- Needed: 800 a year, two per sprayer, outdoors.
- Job: clamp one foot of a handrail to the end of a platform arm.
- Datum: the arm's top surface and front face.
- Arm end: a channel open to the back, 78 mm deep, welded to this part. Its top flange reaches 54 mm back from the front face, its lower one 25 mm.
- Handrail: 25.4 mm square upright tube, centred 30 mm behind the front face. Two M6 square U-bolts hold it, 32 and 123 mm below the top. Their nuts are on the arm's side.
- Load: 310 N on the tube, outwards or inwards along the arm, 1.0 m above the upper U-bolt.

This is a flat 8 mm plate, 66 by 145 mm, that closes the arm's channel and overlaps it by 3 mm in front for a weld. Four 6.6 mm holes take the U-bolts. The upper nuts lie inside the open channel and the lower ones below it, so both can be reached.

If the U-bolts took the load alone, the 91 mm between them would turn 310 Nm into a pair of 3.4 kN forces, or 1.7 kN in each M6 leg, about 85 MPa. The plate is the weaker piece. Its lower clamp is 45 mm below the arm, and if the plate took the whole force there it would reach 220 MPa. Under an outward push the tube bears on the arm's lower edge before that. But this edge is only 46 mm below the upper U-bolt, which then holds up to 310 N x 1046 / 46 = 7.0 kN, or 175 MPa in each leg. Between the arm's top and lower edges, 78 mm apart, that force bends the plate by 7.0 kN x 32 x 46 / 78 = 132 Nm. Across the upper holes, where 53 mm of width is left, this makes about 235 MPa if the front weld gives no help. An inward pull turns the tube about the arm's top edge, 123 mm above the lower U-bolt, which leaves 2.4 kN there and 155 MPa in the plate.

A 6 mm plate would be too thin: by these sums it would reach about 420 MPa across the upper holes and pass its yield of 355 MPa by 18%. So the plate is 8 mm thick, which sets the handrail 2 mm farther out. The U-bolts' 16 mm legs still take their 7 mm nuts. A pull test in both directions must settle it.

Laser cutting makes the plate; tumbling rounds its edges for the coating.

CAD program (CadQuery, mm):

```python
"""Arm tip."""

import cadquery as cq

THICK = 8  # at 6 the push on the handrail would pass the yield of S355
HOLE = {6: 6.6, 8: 9, 10: 11, 12: 13.5}
ARM_TOP = 795
ARM_HOLE_Y = 30
ARM_TIP = (-3, 63, 145)
GUARD = 25.4
GUARD_BOLT_ZS = (763, 672)


def pair(x, y=0):
    return [(x, y), (-x, y)]


def arm_plate(front, back, height, d, holes):
    plate = (
        cq.Workplane("YZ")
        .center((front + back) / 2, -height / 2)
        .rect(back - front, height)
        .extrude(THICK)
        .edges("|X")
        .fillet(4)
    )
    drills = (
        cq.Workplane("YZ")
        .pushPoints([(ARM_HOLE_Y + y, z - ARM_TOP) for y, z in holes])
        .circle(d / 2)
        .extrude(THICK)
    )
    return plate.cut(drills)


result = arm_plate(*ARM_TIP, HOLE[6], [q for z in GUARD_BOLT_ZS for q in pair(GUARD / 2 + 3, z)])
```
